- Seats and guides the coil spring that bears the weight of a recapper's stripper.
- Datum: top face of the head plate, on the post's axis; z up, mm.
- Plate: 10 thick with a 9 mm hole. An M8 screw comes up through it and reaches z 8.
- Spring: bore 9, outside 11, free length 62, 0.63 N/mm. It must be 40 long when the stripper is up.
- Yoke, which rests on the spring: 8 thick, underside at z 62 when up and z 52 when down, with an 8.5 mm hole on the axis.
- Largest spring force: 20 N.
- Actuators 42 across stand 56 to either side; the room above ends at z 90.
- 60 a year, in a clean dry housing.

The spring's seat must lie at 62 − 40 = 22 mm, so the post has a foot of that height. At 14 mm across, the foot gives the 11 mm spring a full ledge.

A free spring 62 long and 10 in mean diameter would buckle, so an 8 mm guide runs up inside it with 0.5 of room a side. The guide ends at z 72, 2 above the yoke's top when the yoke is up. It therefore stays in the yoke's hole over the whole stroke, and a 1 mm chamfer helps the yoke on at assembly.

The foot is tapped M8, 12 deep for a screw that reaches 8, and solid metal remains above the drill's end. Stainless bar needs no coating that the spring could rub off. The guide is turned against the tailstock, and the foot is faced and tapped in a second chucking.

The part in FreeCAD (millimetres):

```python
"""Spring post."""

import FreeCAD as App
import Part
from FreeCAD import Vector

HEAD_Z = 260
HEAD_T = 10
YOKE_Z = 332
YOKE_T = 8
SPRING_POST = (14, 22, 8)
PITCH = {2.5: 0.45, 3: 0.5, 4: 0.7, 5: 0.8, 6: 1, 8: 1.25}
UP = Vector(0, 0, 1)


def turned(profile):
    """Revolves a profile of (diameter, z) about the z axis."""
    points = [Vector(d / 2, 0, z) for d, z in profile]
    face = Part.Face(Part.makePolygon(points + points[:1]))
    return face.revolve(Vector(0, 0, 0), UP, 360)


def tapped(shape, point, way, m, depth):
    """Blind threads; the tap drill goes three pitches deeper."""
    thread = Part.makeCylinder(m / 2, depth, point, way)
    drill = Part.makeCylinder(round(m - PITCH[m], 1) / 2, depth + 3 * PITCH[m], point, way)
    return shape.cut(thread).cut(drill)


HEAD_TOP = HEAD_Z + HEAD_T


def chamfered(d, z, way, size=0.3):
    """The end of a profile that starts (way 1) or ends (way -1) at z with a chamfer."""
    return [(0, z), (d - 2 * size, z), (d, z + way * size)][::way]


SPRING_POST_L, SPRING_POST_THREAD = YOKE_Z + YOKE_T + 2 - HEAD_TOP, 12
SPRING_GUIDE = [*chamfered(SPRING_POST[0], 0, 1, 0.5), SPRING_POST[:2], (SPRING_POST[2], SPRING_POST[1]), *chamfered(SPRING_POST[2], SPRING_POST_L, -1, 1)]

part = turned(SPRING_GUIDE)
part = tapped(part, Vector(0, 0, 0), UP, 8, SPRING_POST_THREAD)

result = part
Part.show(result)
```
